This arm holds a front motor of a quadcopter, and 2,000 a year serve both sides. From the frame's centre, x outward and y rearward, the motor axis is at (98.3, −46) mm, with four M3 screws on a 16 mm circle, the inner two 8 mm long, that should enter the motor by 2.5 to 4 mm; the root is clamped between flat plates by M3 screws at (25.7, −17.7) and (14.6, −26.5), the plates' edge lies 72 mm from the motor axis, and neighbouring arms fill the space beyond x = 0 and y = 0. A 5.7 mm screw head at (15.25, −15.25) stays in place when the arm is pulled off, as does a 6 mm wide locating finger from the centre to 10.8 mm along the same diagonal; a foot's soft peg enters the tip from 8.25 to 16.65 mm beyond the motor axis, tapering from 4.7 to 3.1 mm wide, and should be 0.05 mm tight on each side; thrust is 16 N upward.

At 5 mm thick, the arm leaves 3 mm of an M3 × 8 screw in the motor. It is routed from T700 twill carbon-fibre laminate, with one of the weave's two fibre directions along it. All cuts go straight through, so the arm turned over fits the other side.

The blade is about 9.5 mm wide at its waist, to block little of the propeller's air, and widens toward the root as the bending moment grows. At 66 mm from the motor it is 12.5 mm wide: 6 × 16 × 66 / (12.5 × 5²) = 20 MPa. Stiffness is the weaker side. With a modulus near 55 GPa the tip rises about 0.3 mm at full thrust, which needs a flight test.

The root ends in a fork 6.2 mm wide, open toward the frame's centre. It straddles both the screw head and the locating finger, so the arm slides off diagonally once its two screws are out. Its edges stop 0.1 mm short of each centre line, so neighbouring arms don't jam.

CAD program (FreeCAD, mm):

```python
"""Front arm."""

import FreeCAD as App
import Part
from FreeCAD import Vector
from math import cos, radians, sin, sqrt, tan

ARM_T = 5
M3_CLEAR = 3.2
FRONT_MOTOR, FRONT_SWEEP = (98.3, -46), -20.5
MOTOR_PCD, MOTOR_HOLE, MOTOR_RELIEF = 16, 3.1, 6.4  # standard 22xx motor face: four M3 on a 16 mm circle
FRONT_NUT = (25.7, -17.7)
CHEEK_SCREW_X = 14.6
CHEEK_HEEL = (CHEEK_SCREW_X, -26.5)
STACK = 30.5
TIP = [(10.3, 7, 4), (16, 5.6, 10), (20.6, 1.7, 3.2)]
MOTOR_PAD = [(-13, 5.3, 22), (-6.3, 9.6, 1.5), (0, 6.4, 5), (6.3, 9.6, 1.5), *TIP]
PEG_SLOT = [(8.3, 2.3, 1.3), (16.6, 1.5, 1.3)]
FRONT_SHANK = [(-71, 6.8, 20), (-47, 4.2, 300)]
WAIST_X = 22.3
BULKHEAD_Y = -31.3
FRONT_ARMPIT, FRONT_WAIST = (31.8, -13, 8), [(24.5, -8.2, 6), (WAIST_X, -4, 4)]
BULKHEAD = [(9.6, BULKHEAD_Y, 1), (17.7, BULKHEAD_Y, 1), (20.5, -25.3, 6)]
SEAM, ROOT_SPINE = 0.1, 21  # the root stops this far off the centre lines; its edge along x = 0 ends this far from the centre
FORK_W, FORK_MOUTH = 6.2, 7  # the root forks round the locating finger and the screw head


def outline(corners):
    """A face through corners (x, y, radius)."""
    points = [Vector(x, y, 0) for x, y, r in corners]
    arcs = []
    for i, point in enumerate(points):
        radius = corners[i][2]
        back = (points[i - 1] - point).normalize()
        ahead = (points[(i + 1) % len(points)] - point).normalize()
        half = back.getAngle(ahead) / 2
        reach = radius / tan(half)
        middle = (back + ahead).normalize() * (radius / sin(half) - radius)
        arcs.append((point + back * reach, point + middle, point + ahead * reach))
    edges = []
    for i, (start, middle, end) in enumerate(arcs):
        edges.append(Part.LineSegment(arcs[i - 1][2], start).toShape())
        edges.append(Part.Arc(start, middle, end).toShape())
    return Part.Face(Part.Wire(edges))


def about_x(half):
    return half + [(x, -y, r) for x, y, r in reversed(half)]


def turned(corners, angle, about=(0, 0)):
    """Corners measured from the point about, along the direction angle."""
    c, s = cos(radians(angle)), sin(radians(angle))
    return [((x - about[0]) * c + (y - about[1]) * s, (y - about[1]) * c - (x - about[0]) * s, *rest) for x, y, *rest in corners]


MOTOR_HOLES = [turned([(MOTOR_PCD / 2, 0)], angle)[0] for angle in (45, -45, 135, -135)]


def root_fork():
    """The root's forked end, from one centre line round to the other, drawn on the +y side; the front arm takes its mirror image."""
    half = FORK_W / 2
    prong = [(FORK_MOUTH, SEAM * sqrt(2) - FORK_MOUTH, 0.5), (FORK_MOUTH, -half, 0.8), (STACK / sqrt(2) + half, -half, half - 0.1)]
    return turned(about_x(prong), -45)


def arm(corners, screws):
    """An arm about its motor axis. Turned over, it serves the other side."""
    up = Vector(0, 0, ARM_T)
    cuts = [outline(about_x(PEG_SLOT)).extrude(up)]
    cuts.append(Part.makeCylinder(MOTOR_RELIEF / 2, ARM_T))
    cuts += [Part.makeCylinder(MOTOR_HOLE / 2, ARM_T, Vector(x, y, 0)) for x, y in MOTOR_HOLES]
    cuts += [Part.makeCylinder(M3_CLEAR / 2, ARM_T, Vector(x, y, 0)) for x, y in screws]
    return outline(corners).extrude(up).cut(cuts)


fork = [(x, -y, r) for x, y, r in root_fork()]
root = [FRONT_ARMPIT, *FRONT_WAIST, (WAIST_X, -SEAM, 0.5), *fork, (SEAM, -ROOT_SPINE, 1), *BULKHEAD]
blade = about_x(FRONT_SHANK + MOTOR_PAD)[::-1]

result = arm(turned(root, FRONT_SWEEP, FRONT_MOTOR) + blade, turned([FRONT_NUT, CHEEK_HEEL], FRONT_SWEEP, FRONT_MOTOR))
Part.show(result)
```
